After winding, each stator slot has to be closed so that no wire can spring out towards the rotor. Radii are from the motor's axis. The slot's mouth is 3 mm wide from radius 60 to 61, then widens evenly to 5.7 mm at 62.5. Insulating film lines the slot from 62.8 outward and leaves 5.0 mm between its legs there. The wires begin at radius 64.05, and the rotor turns at radius 59.4. The iron is 82 mm long and the film stands out 3 mm at each end. The part goes in from one end, lies in a magnetic field, sees class F heat and is soaked in resin. There are 36 slots in a motor and 5,000 motors a year, which makes 180,000.

The wedge must be an insulator, non-magnetic and stiff enough to push in over 88 mm. PPS with 40% glass does that at class F heat. The section is constant, so it is bought as a profile and sawn to length.

The section follows the slot's flanks. It is 3.1 mm wide at radius 61.1 and widens to 4.9 mm at 62.2, so it cannot drop through the 3 mm mouth. From there it runs up parallel between the film's legs to radius 63.8, 0.25 mm short of the wires. Its inner face stays 1.7 mm clear of the rotor. The 88 mm length matches the film, so the wires are covered until they have left the iron.

The model, in build123d:

```python
"""Slot wedge, lying along z. x is the radius from the motor's axis; z = 0 lies 2 mm inside one end of the iron."""

import math
from build123d import *

SHEET = 0.5
SHEETS = 156
STACK = SHEET * SHEETS  # the iron without its round end sheets, 2 mm at each end; the die closes the pack to its height within 0.25, not to a count
SLOTS = 36
TOOTH_W = 5.2
SLOT_MOUTH = 3
SLOT_NECK_R = 61
SLOT_START_R = 62.5
LINER_T, LINER_PLAY, LINER_CUFF, WEDGE_TOP_R = 0.3, 0.08, 5, 63.8  # the resin fills the play
LINING = LINER_PLAY + LINER_T


def tan(degrees):
    return math.tan(math.radians(degrees))


def outline(corners):
    """A face through corners (x, y) or (x, y, radius)."""
    with BuildSketch(mode=Mode.PRIVATE) as sketch:
        with BuildLine():
            Polyline(*[c[:2] for c in corners], close=True)
        make_face()
        for x, y, radius in (c for c in corners if len(c) == 3):
            fillet(sketch.vertices().sort_by_distance((x, y, 0))[0], radius)
    face = sketch.face()
    return face if face.normal_at().Z > 0 else -face


def slot_half(r, inset=0.0):
    """Half a slot's width between parallel teeth."""
    return r * tan(180 / SLOTS) - (TOOTH_W / 2 + inset) / math.cos(math.pi / SLOTS)


def both_sides(half):
    return [*half, *[(c[0], -c[1], *c[2:]) for c in reversed(half)]]


def wedge_corners():
    r = SLOT_START_R + 0.1
    return both_sides([(SLOT_NECK_R + 0.1, SLOT_MOUTH / 2 + 0.05), (r - 0.4, slot_half(r, LINING + 0.05)), (WEDGE_TOP_R, slot_half(r, LINING + 0.05))])


with BuildPart() as wedge:
    with BuildSketch(Plane.XY.offset(-LINER_CUFF)):
        add(outline(wedge_corners()))
    extrude(amount=STACK + 2 * LINER_CUFF)

result = wedge.part
```
